- Carries the four male contacts in a drone's removable arm, and keeps an arm out of the wrong station.
- Datum: the body socket's flange face with the arm home; z outward, mm.
- Sits in a metal sleeve with a 16 bore, mouth at z = -18.5. Three M2.5 screw tips, 120° apart at z = 27, reach in to radius 7.
- Contacts, glued in: bodies 6 long, 4.5 diameter at (±3.3, -1) and 2.8 at (±2.1, 4); their pins stand 8 and 7 beyond. Leads of 3.4 and 1 run outward.
- Body's insulator: 15.4 diameter, face at z = -8, with a flat at y = -4.7 that runs back to z = -19. Its live sleeves start at z = -8.8.
- The six stations have that flat at six angles, 60° apart, and at three of them it squarely faces one of the screws; the sleeve never turns.
- Carries 30 A at 22.2 V.
- Make 180 a year.

A wrong arm has to stop before anything live meets. I put a tongue on the face, 9 mm wide and 10 mm long, lying against the sleeve's bore. At the right station it slides along the flat with 0.3 mm to spare. At any other it strikes the facing insulator with the arm still 9.5 mm out, and the longest pins are then 2.8 mm short of the sleeves.

The same part must fit at six angles. It has six 2.8 mm holes around its wall, so the three screw tips always find three of them. They hold it loosely, and it can centre itself on its partner.

PA12 powder printing suits the tongue and stepped pockets without a mould. The body is 15.8 mm in diameter with the face at z = -7.5, so the power pins end 3 mm inside the sleeve's mouth and a loose arm can be laid on metal. Behind a 9.5 mm floor, a 12.4 mm bore gives the leads room.

CAD program (build123d, mm):

```python
"""Plug insulator."""

import math
from build123d import *

def sin(angle):
    return math.sin(math.radians(angle))


def cos(angle):
    return math.cos(math.radians(angle))


CHAMFER = 0.5
CONTACT_D = 16
CONTACT_PLAY = 0.2
CONTACT_END = 31
POWER_BULLET, SIGNAL_BULLET = (3.5, 4.5, 8, 3.7), (2, 2.8, 7, 1.8)
BULLET_BODY = 6
BULLET_PLAY = 0.2
POWER_POLES, SIGNAL_POLES = [(-3.3, -1), (3.3, -1)], [(-2.1, 4), (2.1, 4)]
POLES = [(POWER_POLES, POWER_BULLET), (SIGNAL_POLES, SIGNAL_BULLET)]
PLUG_FACE = -7.5
PLUG_FLOOR = 2
PLUG_BORE = 12.4
CODES, CODE_FLAT, CODE_W, CODE_L = (0, 180, 60, -60, 120, -120), 5, 9, 10
DIMPLE = 2.8
SLEEVE_SCREW_Z = 27
C = CHAMFER
UP = (Align.CENTER, Align.CENTER, Align.MIN)
CUT = Mode.SUBTRACT


def section(*points):
    """Half the section of a round piece, from (diameter, z) points."""
    with BuildSketch(Plane.XZ) as sketch:
        Polygon(*[(d / 2, z) for d, z in points], align=None)
    return sketch.sketch


d = CONTACT_D - CONTACT_PLAY
with BuildPart() as insulator:
    revolve(section((0, PLUG_FACE), (d, PLUG_FACE), (d, CONTACT_END - C), (d - 2 * C, CONTACT_END), (PLUG_BORE, CONTACT_END), (PLUG_BORE, PLUG_FLOOR), (0, PLUG_FLOOR)), Axis.Z)
    with BuildSketch(Plane.XY.offset(PLUG_FACE)):  # the coding tongue lies against the metal sleeve's bore
        Circle(d / 2)
        with Locations((0, -CODE_FLAT)):
            Rectangle(CODE_W, d, align=(Align.CENTER, Align.MAX), mode=Mode.INTERSECT)
    extrude(amount=-CODE_L)
    for poles, (_, body, _, lead) in POLES:
        with Locations([(x, y, PLUG_FACE) for x, y in poles]):
            Cylinder((body + BULLET_PLAY) / 2, BULLET_BODY, align=UP, mode=CUT)
            Cylinder(lead / 2, PLUG_FLOOR - PLUG_FACE, align=UP, mode=CUT)
    for angle in CODES:  # the sleeve screws' tips hold it loosely, so that it finds the socket's insulator
        with Locations(Plane(origin=(0, 0, SLEEVE_SCREW_Z), z_dir=(-sin(angle), cos(angle), 0))):
            Cylinder(DIMPLE / 2, d, align=UP, mode=CUT)

result = insulator.part
```
